Two wheels of a tracked carrier hang on an arm that rocks 13.5 degrees each way about a greased pin. This piece houses the pin's two flanged bushes, which are 25.06 mm outside and 20 mm long and press in from either end. It sits in a steel channel 160 mm wide over its two 4 mm flanks; the flanks' holes will be cut to suit it, up to 40 mm in diameter. On a crest the pin carries 3.9 kN, shared by both bushes. Grease has to stay in and mud out. The yearly number is 600.

Both bushes must lie in one line, or the pin binds, and welding will pull the channel a little. So the piece is plain S235 tube, sawn to 160 mm, welded through both flanks, and only then drilled and reamed right through to 25 mm. That gives each bush a press fit of 0.06 mm.

Stock tube of 31.75 mm with a 4 mm wall suits this. Its bore of 23.75 mm leaves about 0.6 mm a side to drill and ream, and 3.4 mm of wall remains round the bushes. It drops into 32 mm holes.

The ends are flush with the flanks' outsides, so the bushes' flanges have a face to sit on. Since each bush lies right at a flank, the load passes almost straight into the channel and hardly bends the tube. The closed length between the bushes holds the grease.

CAD program (CadQuery, mm):

```python
"""Pivot tube. It is welded through both flanks of the track beam, and holds the grease between its two bushes."""

import cadquery as cq

BEAM_W = 160
PIVOT_TUBE = (31.75, 4)
BUSH_D = 25

bore = BUSH_D
outside = PIVOT_TUBE[0]
length = BEAM_W
start = -BEAM_W / 2

result = (
    cq.Workplane("XY")
    .workplane(offset=start)
    .circle(outside / 2)
    .circle(bore / 2)
    .extrude(length)
)
```
